The fixed lid over a camera turntable's 220 V drive holds the head's two 12 × 24 × 6 mm ball bearings, their centres 12 mm apart, against 69 N and 3.8 N m; 20,000 a year, indoors. From the pan axis and its underside (z = 0), the lower bearing starts at −0.5; the lid stands on drum bosses at radius 46, at 45° to x, in a 107 mm bore with a 3 mm key on +x, and carries a motor plate at −16.8 by (25.5, ±25.5) and (0, ±30), a board at −53.4 by (−24.5, 24.5) and (13, 45.5), and switches at −2.5 by (−42.5, ±12.3) and (−33, ±12.3). A 7 mm high lever turns ±12° on it about (−30, 0), its 4.8 × 2 mm paddle rising through it 20.8 mm further out with up to 31 N; above, 540 mm of 2.5 mm cable coils loosely under a turning cap at z = 17, which leaves the bearing housing room up to z = 19 within radius 20 and has teeth hanging to z = 12 outside radius 52; the cable's 5 mm plug passes through the lid.

The bearings turn 3.8 N m into a couple of 3830 / 12 = 320 N, so this lid must be stiff in the middle. I raise the centre by 10.5 mm, to z = 12.5, and put eight ribs, 1.6 mm thick and 10.7 mm deep, beneath it. Four of them run toward the screws.

Flame-retardant ABS, injection moulded, gives the insulating floor and all the posts in one piece. Long posts reach down to motor plate and board; they are cored from above to avoid thick sections and shut over the screw tips. Each bearing enters from its own side against a shoulder, with 0.09 mm of press on a 2 mm land that centres it.

The raised top is also the cable's tray. A fence keeps the coil in, a narrow channel grips its outer end, and a 5.6 mm slot passes the plug. A notch lets the paddle through, and two stops beside it end the lever's swing at 12°. Most loaded inside corners are rounded, but the screw heads keep flat seats. ABS cracks from sharp corners under repeated loads such as the paddle's 31 N, so the notch's corners and the feet of the two stops and of the board post at (13, 45.5) have radii of 0.5 mm too.

The model, in FreeCAD:

```python
"""Deck. The lid of the drum: all that carries mains hangs under it."""

import FreeCAD as App
import Part
from FreeCAD import Vector
from math import cos, hypot, radians, sin, tan

X, Y, Z = Vector(1, 0, 0), Vector(0, 1, 0), Vector(0, 0, 1)
DRAFT = 0.7  # on ribs, bosses and bores
SLOPE = tan(radians(DRAFT))
LEAD_IN = 0.4
RIB = 1.3
WALL_FILLET, RIB_FILLET = 0.9, 0.5  # inside corners of the mouldings: half a wall between walls, a quarter at the roots of thin ribs and posts
PILOT, SMALL_PILOT, SCREW_HOLE = 2.3, 1.7, 3.3  # for 2.9 and 2.2 thread-forming screws
SMALL_BOSS_D = 4.8
DRUM_Z = 5
SEAT_H = 65  # the deck's seat
TIE_R = 46
TIE_COUNT = 4
TIE_ANGLE = 45
KEY_W = 3
SHEET = 1.2
DECK_T, DECK_R, DECK_RIM_H, DECK_RIM_T = 2, 53.25, 8.5, 1.4
GATE_FLAT, SCREW_SEAT_D = 0.4, 5.9  # a flat on the rim keeps the gate's vestige off the drum; the screws' heads clear the tray's fillet
BEARING_D = 24
BEARING_W = 6
BEARING_SPAN = 12
BEARING_PRESS, BEARING_LAND = 0.09, 2  # a light press that centres the rings; shoulder, spindle and circlip keep them in
HOUSING_D, SHOULDER_BORE, HOUSING_DROP = 28.4, 21.4, 0.5
TRAY_R, TRAY_WALL, TRAY_H, TRAY_T, FENCE_H = 42.8, 1.6, 12.5, 1.8, 3  # the raised middle: deep ribs under it, the video lead's coil on it
DECK_RIBS, DECK_RIB_T = 8, 1.6
MOTOR_POSTS = [(x, side * y) for x, y in ((25.5, 25.5), (0, 30)) for side in (1, -1)]
MOTOR_POST_D, MOTOR_POST_CORE, SMALL_POST_CORE, POST_THREAD, SMALL_POST_THREAD, POST_ROOF = 6.8, 3.8, 2.4, 9, 7, 1.2
BOARD_POSTS, BOARD_POST_D, BOARD_POST_CORE = [(-24.5, 24.5), (13, 45.5)], 7.4, 6
WAVE_H = 0.7
PINION_HUB_H = 4.4
HUB_H = 7.5
HUB_RISE = 1.3
SHAFT_L = 13.5
SHAFT_FLAT_L = 10
LEVER_X, LEVER_STOP = -30, 12
LEVER_POST_D = 5
LEVER_PLAY = 0.3
LEVER_HUB_H = 7
PADDLE_ARM = 20.8
PADDLE_W = 4.8
PADDLE_T = 2
PAD_ARM = 10.5
NOTCH_X, STOP_T, STOP_H = -48.6, 2, 9
STOP_END_X = -50.8  # above the deck's rim the stops end inside the cap's teeth, which dip under a tilted camera
SWITCH_HOLES = 9.5
PLUNGER_Y = -2.75
LIMIT_Y, SWITCH_DROP = 12.3, 2.5
BOARD_Z = 15
BOARD_T = 1.6
SLOT_W = 5.6
DECK_SLOT = (37.5, 247.5, 18)
GRIP_ANGLES, GRIP_W = (205, 228), 2.3  # a channel on the deck pinches the coil's outer end
DECK_Z = DRUM_Z + SEAT_H
LOWER_BEARING_Z = DECK_Z - HOUSING_DROP
HUB_Z = LOWER_BEARING_Z - WAVE_H - HUB_H
WHEEL_Z = HUB_Z - HUB_RISE
PINION_Z = WHEEL_Z - PINION_HUB_H - 0.1
MOTOR_Z = PINION_Z + SHAFT_FLAT_L - SHAFT_L
LEVER_Z = DECK_Z - LEVER_PLAY - LEVER_HUB_H
BOARD_TOP = BOARD_Z + BOARD_T


def turned(point, angle):
    a = radians(angle)
    return (point[0] * cos(a) - point[1] * sin(a), point[0] * sin(a) + point[1] * cos(a))


def ring_of(radius, count, start=0):
    return [turned((radius, 0), start + 360 * i / count) for i in range(count)]


def row_of(count, pitch):
    return [(i - (count - 1) / 2) * pitch for i in range(count)]


TIES = ring_of(TIE_R, TIE_COUNT, TIE_ANGLE)
LIMIT_X = LEVER_X - PAD_ARM - PLUNGER_Y
SWITCH_SCREWS = [(LIMIT_X + x, side * LIMIT_Y) for side in (1, -1) for x in row_of(2, SWITCH_HOLES)]


def rounded(corners, x_dir, y_dir):
    """A face with a closed outline through corners (x, y) or (x, y, radius)."""
    points = [x_dir * c[0] + y_dir * c[1] for c in corners]
    bends = []
    for i, corner in enumerate(corners):
        point = points[i]
        if len(corner) == 3:
            radius = corner[2]
            back = (points[i - 1] - point).normalize()
            ahead = (points[(i + 1) % len(points)] - point).normalize()
            half = back.getAngle(ahead) / 2
            reach = radius / tan(half)
            middle = point + (back + ahead).normalize() * (radius / sin(half) - radius)
            bends.append((point + back * reach, middle, point + ahead * reach))
        else:
            bends.append((point,))
    edges = []
    for i, bend in enumerate(bends):
        edges.append(Part.LineSegment(bends[i - 1][-1], bend[0]).toShape())
        if len(bend) == 3:
            edges.append(Part.Arc(*bend).toShape())
    return Part.Face(Part.Wire(edges))


def boss(places, z, diameter, height):
    """Drafted round bosses or cored holes from level z, upward or (negative height) downward."""
    near, far = diameter / 2, diameter / 2 - abs(height) * SLOPE
    if height > 0:
        return [Part.makeCone(near, far, height, Vector(*p, z)) for p in places]
    return [Part.makeCone(far, near, -height, Vector(*p, z + height)) for p in places]


def pilot_holes(places, z, diameter, depth):
    """Drafted screw holes with a lead-in at level z, going up; they have their size half way."""
    flare = depth * SLOPE / 2
    holes = []
    for p in places:
        holes.append(Part.makeCone(diameter / 2 + flare, diameter / 2 - flare, depth, Vector(*p, z)))
        holes.append(Part.makeCone(diameter / 2 + LEAD_IN, diameter / 2, LEAD_IN, Vector(*p, z)))
    return holes


def block(x_min, x_max, width, z, height, draft=DRAFT, radius=0):
    """A drafted block astride the x axis from level z, upward or (negative height) downward."""
    wires = []
    for level, inset in ((z, 0), (z + height, abs(height) * tan(radians(draft)))):
        left, right, y = x_min + inset, x_max - inset, width / 2 - inset
        corners = [(left, -y), (right, -y), (right, y), (left, y)]
        if radius:
            corners = [(*c, radius - inset) for c in corners]
        wires.append(rounded(corners, X, Y).OuterWire.translated(Vector(0, 0, level)))
    return Part.makeLoft(wires, True, True)


def ribs(count, inner, outer, z, height, width):
    """Drafted radial ribs from level z, upward or (negative height) downward."""
    rib = block(inner, outer, width, z, height)
    return [rib.rotated(Vector(), Z, 360 * i / count) for i in range(count)]


def lead_slot(place, z, grow=0):
    """The outline of a slot for the video lead, lying along its way round the axis."""
    radius, angle, length = place
    half, r = (length - SLOT_W) / 2, SLOT_W / 2 + grow
    a, b = Vector(radius + r, -half, z), Vector(radius + r, half, z)
    c, d = Vector(radius - r, half, z), Vector(radius - r, -half, z)
    wire = Part.Wire([Part.LineSegment(a, b).toShape(), Part.Arc(b, Vector(radius, half + r, z), c).toShape(),
                      Part.LineSegment(c, d).toShape(), Part.Arc(d, Vector(radius, -half - r, z), a).toShape()])
    return wire.rotated(Vector(), Z, angle)


def grip_outline(z, half):
    """The outline of the coil's grip, an arc with round ends, half its width to each side."""
    radius = room_r - GRIP_W - RIB / 2
    start, end = GRIP_ANGLES
    middle = (start + end) / 2

    def at(x, y, angle):
        return Vector(*turned((x, y), angle), z)

    a, b = at(radius + half, 0, start), at(radius + half, 0, end)
    c, d = at(radius - half, 0, end), at(radius - half, 0, start)
    return Part.Wire([Part.Arc(a, at(radius + half, 0, middle), b).toShape(), Part.Arc(b, at(radius, half, end), c).toShape(),
                      Part.Arc(c, at(radius - half, 0, middle), d).toShape(), Part.Arc(d, at(radius, -half, start), a).toShape()])


def hanging_posts(part, places, root, diameter, core, end, pilot=PILOT, depth=POST_THREAD):
    """Screw posts from a floor of the deck, at level root, down to level end; cored from above, and shut over the screw's tip."""
    part = part.fuse(boss(places, root, diameter + 2 * (root - end) * SLOPE, end - root)).removeSplitter()
    part = part.cut(boss(places, root + DECK_T, core, end + depth + POST_ROOF - root - DECK_T))
    return part.cut(pilot_holes(places, end, pilot, depth))


low, top = -HOUSING_DROP, BEARING_SPAN + BEARING_W - HOUSING_DROP
grip_r, shoulder_r, housing_r = (BEARING_D - BEARING_PRESS) / 2, SHOULDER_BORE / 2, HOUSING_D / 2
seat_r = grip_r + (BEARING_W - BEARING_LAND) * SLOPE
under, fence, room_r = TRAY_H - TRAY_T, TRAY_H + FENCE_H, TRAY_R - TRAY_WALL
stop_y = turned((PADDLE_ARM, (PADDLE_W - PADDLE_T) / 2), LEVER_STOP)[1] + PADDLE_T / 2
post_end, gate_y = LEVER_Z - LEVER_PLAY / 2 - DECK_Z, DECK_R - GATE_FLAT
outer_screws, inner_screws = SWITCH_SCREWS[::2], SWITCH_SCREWS[1::2]

profile = rounded([(seat_r + LEAD_IN, low), (housing_r, low), (housing_r + TRAY_H * SLOPE, under, 0.8), (room_r - TRAY_H * SLOPE, under, 0.8), (room_r, 0),
                   (DECK_R - LEAD_IN, 0), (DECK_R, LEAD_IN), (DECK_R - DECK_RIM_H * SLOPE, DECK_RIM_H), (DECK_R - DECK_RIM_T, DECK_RIM_H),
                   (DECK_R - DECK_RIM_T - DECK_RIM_H * SLOPE, DECK_T, 0.5), (TRAY_R, DECK_T, WALL_FILLET), (TRAY_R - fence * SLOPE, fence), (room_r + FENCE_H * SLOPE, fence),
                   (room_r, TRAY_H, WALL_FILLET), (housing_r + TRAY_H * SLOPE, TRAY_H, 0.8), (housing_r, top), (seat_r + LEAD_IN, top), (seat_r, top - LEAD_IN),
                   (grip_r, top - BEARING_W + BEARING_LAND), (grip_r, top - BEARING_W), (shoulder_r, top - BEARING_W), (shoulder_r + 0.1, low + BEARING_W),
                   (grip_r, low + BEARING_W), (grip_r, low + BEARING_W - BEARING_LAND), (seat_r, low + LEAD_IN)], X, Z)
deck = profile.revolve(Vector(), Z, 360)

# the gate's flat
gate = rounded([(gate_y - LEAD_IN, 0), (DECK_R + 1, 0), (DECK_R + 1, DECK_RIM_H), (gate_y - DECK_RIM_H * SLOPE, DECK_RIM_H), (gate_y, LEAD_IN)], Y, Z)
deck = deck.cut(gate.translated(X * -DECK_R).extrude(X * (2 * DECK_R)))

# the screws' seats
deck = deck.cut([Part.makeCone(SCREW_SEAT_D / 2, SCREW_SEAT_D / 2 + WALL_FILLET * SLOPE, WALL_FILLET, Vector(*p, DECK_T)) for p in TIES])

deck = deck.fuse(ribs(DECK_RIBS, housing_r - 1, room_r + 0.8, under, -under, DECK_RIB_T)).removeSplitter()
deck = hanging_posts(deck, MOTOR_POSTS, under, MOTOR_POST_D, MOTOR_POST_CORE, MOTOR_Z + SHEET - DECK_Z)
for post in BOARD_POSTS:
    deck = hanging_posts(deck, [post], under if hypot(*post) < TRAY_R else 0, BOARD_POST_D, BOARD_POST_CORE, BOARD_TOP - DECK_Z)
foot_centre = Vector(*BOARD_POSTS[1], 0)
deck = deck.makeFillet(RIB_FILLET, [e for e in deck.Edges if type(e.Curve) is Part.Circle
                                    and e.CenterOfMass.distanceToPoint(foot_centre) < 0.01])  # the foot of the outer board post
deck = hanging_posts(deck, inner_screws, under, SMALL_BOSS_D, SMALL_POST_CORE, -SWITCH_DROP, SMALL_PILOT, SMALL_POST_THREAD)
deck = deck.fuse(boss(outer_screws, 0, SMALL_BOSS_D, -SWITCH_DROP)
                 + boss(outer_screws, DECK_T, SMALL_BOSS_D, SMALL_POST_THREAD + POST_ROOF - SWITCH_DROP - DECK_T)).removeSplitter()
deck = deck.cut(pilot_holes(outer_screws, -SWITCH_DROP, SMALL_PILOT, SMALL_POST_THREAD))
deck = hanging_posts(deck, [(LEVER_X, 0)], under, LEVER_POST_D + 2 * post_end * SLOPE, SMALL_POST_CORE, post_end, SMALL_PILOT, SMALL_POST_THREAD)
rims = [e for e in deck.Edges if type(e.Curve) is Part.Circle and abs(e.CenterOfMass.z - post_end) < 0.01]
deck = deck.makeChamfer(0.3, [max(rims, key=lambda e: e.Curve.Radius)])

# the roots of the ribs and posts under the tray
roots = []
for edge in deck.Edges:
    box = edge.BoundBox
    if abs(box.ZMin - under) < 0.01 and abs(box.ZMax - under) < 0.01:
        middle = edge.valueAt((edge.FirstParameter + edge.LastParameter) / 2)
        if housing_r + 1 < hypot(middle.x, middle.y) < room_r - 1:
            roots.append(edge)
deck = deck.makeFillet(RIB_FILLET, roots)

# the lever's stops, from rim to tray; their rounded feet sink a little into the floor, for a clean join
foot, crest, lean = DECK_T - 0.02, DECK_T + STOP_H, STOP_H * SLOPE
stop = [(stop_y - 1.2, DECK_T / 2), (stop_y - 1.2, foot), (stop_y - 0.2, foot, RIB_FILLET), (stop_y - 0.2 + lean, crest),
        (stop_y + STOP_T - lean, crest), (stop_y + STOP_T, foot, RIB_FILLET), (stop_y + STOP_T + 1, foot), (stop_y + STOP_T + 1, DECK_T / 2)]
stops = []
for side in (1, -1):
    face = rounded([(side * y, *rest) for y, *rest in stop], Y, Z)
    stops.append(face.translated(X * (1.2 - DECK_R)).extrude(X * (DECK_R - TRAY_R)))
deck = deck.fuse(stops).removeSplitter()

# for the cap's teeth
deck = deck.cut(block(-DECK_R, STOP_END_X, 2 * (stop_y + 2 * STOP_T), DECK_RIM_H, STOP_H, -DRAFT))

# for the paddle
deck = deck.cut(block(-DECK_R - 1, NOTCH_X, 2 * stop_y, 0, DECK_T + STOP_H, -DRAFT, RIB_FILLET))

slot_h = TRAY_T + 1 + WALL_FILLET
deck = deck.cut(Part.makeLoft([lead_slot(DECK_SLOT, under - 1),
                               lead_slot(DECK_SLOT, under - 1 + slot_h, slot_h * tan(radians(3 * DRAFT)))], True, True))

grip = Part.makeLoft([grip_outline(TRAY_H, RIB / 2), grip_outline(fence, RIB / 2 - FENCE_H * SLOPE)], True, True)
deck = deck.fuse(grip).removeSplitter()

deck = deck.cut(boss(TIES, DECK_T, SCREW_HOLE, -DECK_T))

# for the drum's key
key_reach = DECK_RIM_T + 0.4
deck = deck.cut(block(DECK_R - key_reach, DECK_R + key_reach, KEY_W + 0.6, DECK_RIM_H, -DECK_RIM_H))

result = deck
Part.show(result)
```
